- Closes the rear of a drive unit worn at the waist, shows its display and lets warm air out.
- Datum: middle of the unit's lower front edge; x across, y up, z away from the wearer.
- Housing corners: (±77, 0) and (±100, 33), rounded to a radius of 10 mm; (±100, 97) and (±63, 185), rounded to 28 mm. Its 2 mm wall ends at z = 71 under a 1.5 mm foam gasket, to be squeezed to 1 mm.
- Six M3 threaded bosses end at z = 72, at (±38, 7), (±93, 97) and (±52, 177). The farthest pair may be ±0.6 mm out.
- Display centred at (0, 136): board face at z = 70, M2 holes 68 × 38 apart, glass 60.5 × 33 and 3.5 high.
- Circuit board screws at x = ±5 and ±45, y = 46.5 and 113.5, rise to z = 66.3.
- A fan moves 11 m³/h. Light rain; wearers lean on chair backs.
- Nothing beyond z = 88. 60 a year, no mould.

Posts, ribs, lip and vents all belong on one shell, and there is no mould, so it is sintered from PA12 and painted.

The 2 mm panel lies 4 mm behind a raised rim, which meets a chair back first. If the panel is pushed in, eight ribs land on the board screws after about 0.4 mm, so the boards themselves are not pressed.

A 3 mm deep lip locates the cover 0.4 mm inside the housing wall. The screw holes are 3.6 mm, which takes the ±0.6 mm scatter; 3.4 mm holes would take only ±0.4. Counterbores sink the heads.

Four posts carry the display behind a 56 × 30 mm window, with a recess for a clear pane. Air leaves through 170 holes of 2 mm in two fields, which a water-repellent mesh can back.

CAD program (CadQuery, mm):

```python
"""Cover."""

import math
import cadquery as cq

SIDES = (-1, 1)  # left, right
BOX_HALF_OUTLINE = [(77, 0, 10), (100, 33, 10), (100, 97, 28), (63, 185, 28)]
BOX_DEPTH, COVER_DEPTH, WALL = 80, 8, 2
HOUSING_DEPTH = BOX_DEPTH - COVER_DEPTH
RIM_FLAT, RIM_BEVEL, RIM_HEIGHT = 3, 8, 4
PANEL_OUTSIDE = BOX_DEPTH - RIM_HEIGHT
PANEL_INSIDE = PANEL_OUTSIDE - WALL
COVER_SCREWS = [(s * x, y) for s in SIDES for x, y in ((38, 7), (93, 97), (52, 177))]
COVER_SEAT = 75
COVER_HOLE = 3.6  # ISO 273 coarse for M3, as cover and housing are both printed
WINDOW_Y, WINDOW, PANE = 136, (56, 30), (60, 34, 1)
VENT_FIELD, VENT_RADIUS, VENT_PITCH, VENT_D = (42, 56), 35, 8, 2
COVER_RIBS, COVER_RIB = [(x, y) for x in (-45, -5, 5, 45) for y in (45.5, 112.5)], (7, 2, 7.3)  # a push on the cover lands them on the circuit board screws
COVER_LIP = (2.4, 4, 3)
DISPLAY_HOLES = (68, 38)
DISPLAY_Z = 70


def both_halves(half):
    return [*half, *[(-x, y, r) for x, y, r in reversed(half)]]


def outline(corners, z):
    """Closed wire at height z, of lines and tangent arcs through corners (x, y, radius)."""
    points = [cq.Vector(x, y) for x, y, _ in corners]
    wire = cq.Workplane(origin=(0, 0, z))
    for k, (p, (_, _, r)) in enumerate(zip(points, corners)):
        a = (points[k - 1] - p).normalized()
        b = (points[(k + 1) % len(points)] - p).normalized()
        half = a.getAngle(b) / 2
        back = r / math.tan(half)
        start, end = p + a * back, p + b * back
        middle = p + (a + b).normalized() * (r / math.sin(half) - r)
        wire = wire.lineTo(start.x, start.y) if k else wire.moveTo(start.x, start.y)
        wire = wire.threePointArc((middle.x, middle.y), (end.x, end.y))
    return wire.close()


def beside(corners, distance):
    """The same corners, moved to the left of their path by distance."""
    points, moved = [cq.Vector(x, y) for x, y, _ in corners], []
    for k, (p, (_, _, r)) in enumerate(zip(points, corners)):
        a = (p - points[k - 1]).normalized()
        b = (points[(k + 1) % len(points)] - p).normalized()
        q = p + cq.Vector(-a.y - b.y, a.x + b.x) * (distance / (1 + a.dot(b)))
        moved.append((q.x, q.y, max(r - distance, 0)))
    return moved


BOX_OUTLINE = both_halves(BOX_HALF_OUTLINE)


def box_outline(z, inset=0):
    return outline(beside(BOX_OUTLINE, inset), z)


def vents():
    rows = range(-5, 6)
    spots = [((i + j % 2 / 2) * VENT_PITCH, j * VENT_PITCH * math.sqrt(3) / 2) for i in rows for j in rows]
    return [(s * (VENT_FIELD[0] + x), VENT_FIELD[1] + y) for s in SIDES for x, y in spots if math.hypot(x, y) <= VENT_RADIUS + 2]


cover = box_outline(HOUSING_DEPTH).extrude(COVER_DEPTH).faces(">Z").edges().chamfer(0.8)

# the panel lies sunk behind a bevelled rim
rim = box_outline(BOX_DEPTH, RIM_FLAT)
panel = outline([(x, y, max(r, 3)) for x, y, r in beside(BOX_OUTLINE, RIM_FLAT + RIM_BEVEL)], PANEL_OUTSIDE)
cover = cover.cut(cq.Workplane(obj=cq.Solid.makeLoft([rim.val(), panel.val()], True)))

housing_plane = cq.Workplane(origin=(0, 0, HOUSING_DEPTH))
inside_height = PANEL_INSIDE - HOUSING_DEPTH
cover = cover.cut(
    box_outline(HOUSING_DEPTH, COVER_LIP[1])
    .extrude(inside_height)
    .cut(housing_plane.pushPoints(COVER_SCREWS).circle(6).extrude(inside_height))
)

# lip that locates it in the housing
lip = (
    box_outline(HOUSING_DEPTH, COVER_LIP[0])
    .extrude(-COVER_LIP[2])
    .cut(box_outline(HOUSING_DEPTH, COVER_LIP[1]).extrude(-COVER_LIP[2]))
    .cut(cq.Workplane(origin=(0, 0, HOUSING_DEPTH)).pushPoints(COVER_SCREWS).circle(10).extrude(-COVER_LIP[2]))
)
cover = cover.union(lip)

ribs = (
    cq.Workplane(origin=(0, 0, PANEL_INSIDE))
    .pushPoints(COVER_RIBS)
    .rect(COVER_RIB[0], COVER_RIB[1])
    .extrude(-COVER_RIB[2])
)
display_posts = (
    cq.Workplane(origin=(0, WINDOW_Y, DISPLAY_Z))
    .rarray(*DISPLAY_HOLES, 2, 2)
    .circle(3)
    .extrude(PANEL_INSIDE - DISPLAY_Z)
)
inserts = (  # inserts M2
    cq.Workplane(origin=(0, WINDOW_Y, DISPLAY_Z))
    .rarray(*DISPLAY_HOLES, 2, 2)
    .circle(1.5)
    .extrude(4.2)
)
cover = cover.union(ribs).union(display_posts).cut(inserts)

window = (
    cq.Workplane(origin=(0, WINDOW_Y, PANEL_INSIDE))
    .rect(*WINDOW)
    .extrude(WALL)
    .edges("|Z")
    .fillet(1.5)
)
vent_holes = (
    cq.Workplane(origin=(0, 0, PANEL_INSIDE))
    .pushPoints(vents())
    .circle(VENT_D / 2)
    .extrude(WALL)
)
pane = (
    cq.Workplane(origin=(0, WINDOW_Y, PANEL_INSIDE))
    .rect(PANE[0] + 0.6, PANE[1] + 0.6)
    .extrude(PANE[2])
)
cover = cover.cut(window).cut(vent_holes).cut(pane)

cover = (
    cover.copyWorkplane(cq.Workplane(origin=(0, 0, BOX_DEPTH)))
    .pushPoints(COVER_SCREWS)
    .cboreHole(COVER_HOLE, 6.4, BOX_DEPTH - COVER_SEAT)
)

result = cover
```
